At the bottom of a robot's caster lift, this piece ties four upright 4 mm rods together, holds the lower bearings of two lead screws and is the carriage's lower stop, where the drive can press with 75 N. From its centre the rods stand at (±30, ±7), each held from below by an M2.5 screw, and the bearings, 3 x 8 x 4 mm with a 9.5 mm flange on top, sit at (0, ±27); four 12 mm caster posts pass through at (±11, ±11), and the 5.5 mm heads of cap screws higher up must be put in from below at (±30, ±30). It works just above wet tiles, and five a year are needed.

Everything here is a hole in one plane, so it is a flat plate, laser-cut from 3 mm aluminium 5052 and anodised against pool water. Only the fits need a cutter. The rods' sockets and the bearing seats are milled from above in one setting, which keeps rods and screws parallel.

Each rod stands in a socket 4.02 mm wide and 1.5 mm deep, with a 2.6 mm screw hole below. The socket locates the rod, so the screw only pulls. At the stop each screw sees 75 / 4 = 19 N. The bearing seats are 7.99 mm for a light press, and all the seats have 0.3 mm lead-ins.

One 36 mm square window with 7 mm corners passes all four posts with 1 mm of room. It leaves 5 mm of plate beside each bearing. Holes of 6.5 mm let the cap screws and their key through, and the 72 mm outline leaves 2.75 mm outside them.

The model, in CadQuery:

```python
"""Lift foot."""

import cadquery as cq

SEAT_CHAMFER = 0.3
BRG_SEAT = 7.99  # K7 in aluminium; each flange is trapped as well
POST_XY = 30
LIFT_W = 72
LIFT_T = 3
ACCESS_D = 6.5
ROD_D = 4
ROD_X = 30
ROD_Y = 7
ROD_SOCKET_D = ROD_D + 0.02
ROD_SOCKET = 1.5
ROD_SCREW_HOLE = 2.6
MODULE = 1
PINION_TEETH = 24
WHEEL_TEETH = 30
SCREW_Y = MODULE * (PINION_TEETH + WHEEL_TEETH) / 2
CASTER_XY = 11
CASTER_D = 12


def corners(x, y):
    return [(x, y), (-x, y), (-x, -y), (x, -y)]


POSTS = corners(POST_XY, POST_XY)
RODS = corners(ROD_X, ROD_Y)
LEAD_SCREWS = [(0, -SCREW_Y), (0, SCREW_Y)]


def rounded_plate(width, radius):
    """A square plate of the lift's thickness, with rounded corners."""
    return (
        cq.Workplane("XY")
        .box(width, width, LIFT_T, centered=(True, True, False))
        .edges("|Z")
        .fillet(radius)
    )


window = 2 * CASTER_XY + CASTER_D + 2
plate = (
    rounded_plate(LIFT_W, 4)
    .faces(">Z")
    .workplane()
    .pushPoints(LEAD_SCREWS)
    .hole(BRG_SEAT)
    .pushPoints(RODS)
    .cboreHole(ROD_SCREW_HOLE, ROD_SOCKET_D, ROD_SOCKET)
    # the mouths of the seats and sockets are the only full circles on top so far
    .faces(">Z")
    .edges("%CIRCLE")
    .filter(lambda edge: edge.IsClosed())
    .chamfer(SEAT_CHAMFER)
    .cut(rounded_plate(window, CASTER_D / 2 + 1))
    .faces(">Z")
    .workplane(origin=(0, 0, LIFT_T))
    .pushPoints(POSTS)  # the cap screws higher up and their key pass through these
    .hole(ACCESS_D)
)

result = plate
```
